The wrist shaft turns a sprue picker's gripper by half a turn and carries it; 300 a year. From the housing's rear face, two 12 × 24 × 6 mm bearings sit at 6 to 12 mm and 36 to 42 mm, a 10 mm round rack crosses at 19 mm with its axis 10 mm below the shaft's, and the gripper's forearm starts at 59 mm with a 12 mm slit bore, clamped by an M5 screw that crosses the shaft's axis at 82 mm. The rack's cylinder has 25 mm stroke and gives 132 N at 5 bar, from which about 1 N m is wanted, and the shaft must bear 145 N at the jaws, 269 mm ahead of the front bearing's middle, which is as much as the bearings allow.

Half a turn within 25 mm of stroke limits the pitch radius to 25 / π = 7.96 mm, and 1 N m from 132 N asks for about 7.6 mm. Module 0.8 with 19 teeth gives exactly 7.6 mm: 23.9 mm of travel and 1.0 N m.

The pinion is cut into the shaft, because a separate one at this size would leave little wall over a 12 mm bore. It is 12 mm wide, centred on the rack. The shaft is 42CrMo4, turned and hobbed; the pinion is hardened, and the seats are ground afterwards to remove distortion.

The journals are 12.01 mm, a light press in the bearings, with a 14 mm shoulder for each between them. A 13 mm shoulder would stand only 0.5 mm high, while the rounded corner of a bearing's bore may take 0.6 mm, and bearing catalogues ask for 1 mm. The front bearing's shoulder is a collar 3 mm long; from there back to the pinion the shaft is 13 mm, just under the teeth's 13.2 mm root, so that the hob can run out. For the rear bearing the teeth run on through the 1 mm behind the pinion, turned down to 14 mm. The rack's teeth reach to 7.6 - 0.8 = 6.8 mm from the shaft's axis, so a plain 14 mm shoulder would catch on them by 0.2 mm as the shaft slides in. The rear ring seats on the ends of the 19 teeth, which fill over half the circle. A load of 145 N bends the shaft by 39 N m at the front bearing: 39,000 / 170 mm³ = 230 N/mm², safe in this steel.

The front end is 11.96 mm, slides into the forearm and reaches 34 mm in. A 5.1 mm cross hole lets the clamp screw through, so the gripper can neither turn nor pull off.

CAD program (build123d, mm):

```python
"""Wrist shaft. Along z from the housing's rear face; stock is what grinding takes off its seats."""

from math import acos, cos, pi, radians, sin, tan
from build123d import *

X, Y, Z = Vector(1, 0, 0), Vector(0, 1, 0), Vector(0, 0, 1)
SIDES = (-1, 1)  # the two flanks of a tooth
JOURNAL = 0.01  # k5: a journal is so much over its bearing's bore
BEAM_FRONT = 94
HEAD_T = 12
WRIST_X = BEAM_FRONT + HEAD_T
WRIST_BORE = 12
WRIST_BEARING_W = 6
WRIST_BEARINGS = (6, 36)
SHOULDER_D, COLLAR_L = 14, 3  # the inner rings seat 1 mm high; the front one on a collar
MODULE, TEETH, BACKLASH, PINION_W = 0.8, 19, 0.08, 12
RACK_X = 19
PITCH_R = MODULE * TEETH / 2
FOREARM_X = 165
CROSS_SCREW_X = 23
SHAFT_IN = 34


def frame(at, way=Z, toward=None):
    """A place whose z points along way, and whose x points toward."""
    return Location(Plane(origin=at, z_dir=way, x_dir=toward or (Y if abs(Vector(way).X) > 0.9 else X)))


def boss(places, way, d, length, mode=Mode.ADD):
    with Locations(*[frame(p, way) for p in places]):
        Cylinder(d / 2, length, align=(Align.CENTER, Align.CENTER, Align.MIN), mode=mode)


def drill(places, way, d, depth):
    boss(places, way, d, depth, Mode.SUBTRACT)


def outline(corners, plane=Plane.XY):
    """A sketch through corners (u, v) or (u, v, radius)."""
    with BuildSketch(plane) as sketch:
        Polygon(*[c[:2] for c in corners], align=None)
        for u, v, *radius in corners:
            if radius:
                fillet(sketch.vertices().sort_by_distance((u, v, 0))[0], radius[0])
    return sketch.sketch


def turned(profile, mode=Mode.ADD):
    """A body of revolution about z through (diameter, z)."""
    revolve(outline([(d / 2, z, *radius) for d, z, *radius in profile], Plane.XZ), Axis.Z, mode=mode)


def pinion_teeth():
    """Involute teeth of 20 degrees, one of them on +x."""
    base, tip, root = PITCH_R * cos(radians(20)), PITCH_R + MODULE, PITCH_R - 1.25 * MODULE
    involute = lambda r: tan(acos(base / r)) - acos(base / r)
    half = lambda r: (pi * MODULE / 2 - BACKLASH) / (2 * PITCH_R) + involute(PITCH_R) - involute(max(r, base))
    point = lambda r, a: (r * cos(a), r * sin(a))
    radii, step = [base + (tip - base) * k / 4 for k in range(5)], 2 * pi / TEETH
    with BuildSketch() as sketch:
        with BuildLine():
            for a in (k * step for k in range(TEETH)):
                for s in SIDES:
                    Line(point(root, a + s * half(base)), point(base, a + s * half(base)))
                    Spline(*[point(r, a + s * half(r)) for r in radii])
                ThreePointArc(point(tip, a - half(tip)), point(tip, a), point(tip, a + half(tip)))
                ThreePointArc(point(root, a + half(base)), point(root, a + step / 2), point(root, a + step - half(base)))
        make_face()
    return sketch.sketch


SHAFT_END, SHAFT_STEP = FOREARM_X + SHAFT_IN - WRIST_X, WRIST_BEARINGS[1] + WRIST_BEARING_W + 1
SHAFT_JOURNAL = WRIST_BORE + JOURNAL
SHAFT_SPIGOT = WRIST_BORE - 0.04
stock = 0

rear, front = WRIST_BEARINGS
d, spigot = SHAFT_JOURNAL + 2 * stock, SHAFT_SPIGOT + 2 * stock
with BuildPart() as part:
    turned([(0, rear), (SHAFT_JOURNAL - 1, rear), (d, rear + 0.5 + stock), (d, rear + WRIST_BEARING_W), (13, rear + WRIST_BEARING_W), (13, front - COLLAR_L),
            (SHOULDER_D, front - COLLAR_L), (SHOULDER_D, front), (d, front), (d, SHAFT_STEP),
            (spigot, SHAFT_STEP + 1), (spigot, SHAFT_END - 1 - stock), (SHAFT_SPIGOT - 2, SHAFT_END), (0, SHAFT_END)])
    seat, start = rear + WRIST_BEARING_W, RACK_X - PINION_W / 2
    extrude(Plane.XY.offset(seat) * pinion_teeth(), start + PINION_W - seat, dir=Z)
    # Behind the pinion the teeth are turned down to the rear bearing's shoulder, which so slides in past the rack
    turned([(SHOULDER_D, seat), (2 * SHOULDER_D, seat), (2 * SHOULDER_D, start), (SHOULDER_D, start)], Mode.SUBTRACT)
    drill([(-d, 0, FOREARM_X + CROSS_SCREW_X - WRIST_X)], X, 5.1, 2 * d)

result = part.part
```
